A microscope holder slides through this sleeve into a vacuum chamber. Datum is the chamber's outer wall, outward positive. A 304 stainless steel flange 6 mm thick with a 20 mm bore sits on the wall and will be one with the sleeve; its face is machined after joining. The holder's shoulder stops on the sleeve's mouth. From that shoulder, its tip is 240 mm inward and must lie at −102. Its 15 mm barrel needs guiding. Its O-ring, 130 mm inward, needs a 12 mm bore. A 3 mm pin pointing down, 5 mm inward, must keep it from turning. A cover plate with a 30 mm hole is later passed over the sleeve. Vacuum pulls with 11 N; someone may lean on the grip with 50 N, 233 mm out. 60 a year.

With the tip at −102 the mouth lies at 138. I turn the sleeve from 304, which welds to the flange and suits vacuum.

A 15.25 mm bore guides the barrel. Near the wall it narrows through a short taper to 12 mm, from 14 down to 4.5. The O-ring sits at 8, inside that length, and the taper eases it in.

The inner end is a 19.95 mm spigot for the flange. It stops 2.5 mm short of the wall, so the seam lies below the face that is cut after welding. A lip with a 16 mm bore makes the weld edge. If this lip alone took the 50 N, it would see 11,500 / 457 = 25 MPa.

Outside, the tube is 21 mm. The last 9 mm are a 29 mm collar, which passes the 30 mm hole and gives the shoulder a broad seat. A slot 3.5 mm wide and 7.5 mm deep in its underside takes the pin.

CAD program (CadQuery, mm):

```python
"""Chamber collar sleeve. z = 0 is the chamber's outer wall, z points outward and -y is down."""

import math
import cadquery as cq

KF_TUBE = 20
KF_BORE = 16
DRILL_POINT = math.tan(math.radians(20))  # slope of a 140 degree point
CHAMBER = cq.Vector(133, 90, 107)
BODY_W = 152
FLANGE_T = 6
CHAMBER_SEAT = CHAMBER.x + BODY_W / 2
CHAMBER_MOUTH = 376
COLLAR_BACK = 29
SEAL_BORE = 12
SEAL_END = 116
SEAL_LEAD = (0.5, 1.5)
SPIGOT_D, SPIGOT_END, WELD_LIP = KF_TUBE - 0.05, 2.5, 2  # the seam lies deeper than the O-ring groove in the flange's face, which is 1.55 deep; face, groove and seal bore are cut after welding
BARREL_D, HOLDER_L = 15, 240  # from the tip to the grip
PLUG_SLEEVE_D = 21
BARREL_PLAY = 0.25  # a barrel of bright bar in a drilled guide
COLLAR_D, COLLAR_L = 29, 9
GUIDE_SLOT = (3.5, 7.5)


def turned(points):
    """A half section of (radius, z), revolved about z."""
    return cq.Workplane("XZ").polyline(points).close().revolve(360, (0, 0, 0), (0, 1, 0))


def seal_step(length):
    """Where the seal bore of a sleeve begins, from its flange."""
    return length - HOLDER_L + SEAL_END


def sleeve_inside(length):
    """From the mouth to the flange: guide bore, the drill's cone, the ring's lead-in, seal bore, weld lip and spigot."""
    guide, seal, step = (BARREL_D + BARREL_PLAY) / 2, SEAL_BORE / 2, seal_step(length)
    lead, mouth = seal + SEAL_LEAD[0], step + SEAL_LEAD[1]
    return [(guide + 0.8, length), (guide, length - 2), (guide, mouth + (guide - lead) * DRILL_POINT), (lead, mouth), (seal, step),
            (seal, SPIGOT_END + WELD_LIP), (KF_BORE / 2, SPIGOT_END + WELD_LIP), (KF_BORE / 2, SPIGOT_END), (SPIGOT_D / 2, SPIGOT_END), (SPIGOT_D / 2, FLANGE_T)]


def pin_slot(length):
    """In the underside of the mouth, for the holder's pin."""
    return cq.Workplane("XZ").center(0, length).slot2D(2 * GUIDE_SLOT[1], GUIDE_SLOT[0], 90).extrude(COLLAR_D)


length = CHAMBER_MOUTH - COLLAR_BACK - CHAMBER_SEAT

r, collar = PLUG_SLEEVE_D / 2, COLLAR_D / 2
sleeve = turned([*sleeve_inside(length), (r, FLANGE_T), (r, length - COLLAR_L), (collar - 0.5, length - COLLAR_L),
                 (collar, length - COLLAR_L + 0.5), (collar, length - 0.5), (collar - 0.5, length)])

result = sleeve.cut(pin_slot(length))
```
